This wheel drives the rubber track of a duct cleaning robot. Axial sizes start at the face of the sleeve that the wheel bears on (16 across).

- Axle 12, ending at 15.5. Its key is 4 wide, stands 1.5 proud and lies from 2 to 14.
- A cap on the axle's end must press on the wheel; it is 26 across.
- Track 32 wide, centred at 15. Inside it has round lugs 5.6 across, pitch 12 along the cords, and a central guide ridge 5 wide and 5.5 high. The lugs' centres lie on the track's inner surface, 2.3 inside the cords.
- The track's inner surface runs 55 from the axle's centre.
- Torque 10.5 N m; radial load 400 N.
- Fixed screw heads stand 4 behind the wheel. No finger may reach through it to them.
- Dry dust; 120 wheels a year.

At a radius of 57.3 mm the cords measure 360 mm round, which is exactly 30 pitches of 12. So the wheel is 110 mm across and has 30 half-round grooves of 6 mm for the lugs. A ring groove, 6 wide and 6 deep, guides the ridge with 0.5 mm to spare on each side.

I turn it from 6061-T6, then mill the lug grooves and broach the keyway. The key presses with 10.5 / 0.006 = 1,750 N on about 8 by 1.5 mm, or 146 MPa. The alloy yields at about 270 MPa, so that holds.

The hub is 16 mm long, 0.5 more than the axle, so the cap clamps it. The outer side is dished 14 mm deep, which also sinks the cap. The inner side is hollowed between 38 and 92 mm, to save weight. Between them stays a closed 5 mm web, almost under the track's centre, so the rim hardly tips and no finger gets through.

The model, in FreeCAD:

```python
"""Wheel."""

import FreeCAD as App
import Part
from FreeCAD import Vector

LEAD = 0.4  # lead-in chamfer of seats and shaft ends
BEARING_BORE = 12
KEY_W = 4
KEY_HUB = 1.8
WHEELBASE = 288
WHEEL_R, WHEEL_W = 55, 30
WHEEL_GROOVES = 30
GROOVE_D, GUIDE_W, GUIDE_DEEP = 6, 6, 6  # the wheel's grooves for the track's lugs and guide ridge
DISH_D, DISH_DEEP, WHEEL_HUB, WEB_T = 92, 14, 38, 5  # a wheel's web is closed, so that no finger gets through it


def turned(*corners):
    """Revolves a half section about z. A corner is (diameter, z), or (diameter, z, chamfer)."""
    points = [Vector(c[0] / 2, 0, c[1]) for c in corners]
    outline = []
    for k, (c, p) in enumerate(zip(corners, points)):
        if len(c) == 3:
            outline += [p + (q - p).normalize() * c[2] for q in (points[k - 1], points[(k + 1) % len(points)])]
        else:
            outline.append(p)
    half = Part.Face(Part.makePolygon(outline + [outline[0]]))
    return half.revolve(Vector(0, 0, 0), Vector(0, 0, 1), 360)


def hub_keyway(d, width, deep):
    return Part.makeBox(d / 2 + deep, width, 2 * WHEELBASE, Vector(0, -width / 2, -WHEELBASE))


def track_wheel(inner, outer, web):
    """The rim with its grooves, between the corners of the inner and the outer side; it is hollowed round the hub up to a web, whose outer face is given."""
    guide, groove_d = (WHEEL_W - GUIDE_W) / 2, 2 * (WHEEL_R - GUIDE_DEEP)
    body = turned(*inner, (2 * WHEEL_R, 0, LEAD), (2 * WHEEL_R, guide), (groove_d, guide), (groove_d, guide + GUIDE_W), (2 * WHEEL_R, guide + GUIDE_W), (2 * WHEEL_R, WHEEL_W, LEAD), (DISH_D, WHEEL_W, LEAD), *outer)
    groove = Part.makeCylinder(GROOVE_D / 2, WHEEL_W + 2, Vector(WHEEL_R, 0, -1))
    grooves = [groove.rotated(Vector(0, 0, 0), Vector(0, 0, 1), k * 360 / WHEEL_GROOVES) for k in range(WHEEL_GROOVES)]
    hollow = Part.makeCylinder(DISH_D / 2, web - WEB_T).cut(Part.makeCylinder(WHEEL_HUB / 2, web - WEB_T))
    return body.cut(grooves).cut(hollow)


hub = WHEEL_W - DISH_DEEP
wheel = track_wheel([(BEARING_BORE, 0, LEAD)], [(DISH_D, hub), (BEARING_BORE, hub, LEAD)], hub)
wheel = wheel.cut(hub_keyway(BEARING_BORE, KEY_W, KEY_HUB))

result = wheel.removeSplitter()
Part.show(result)
```
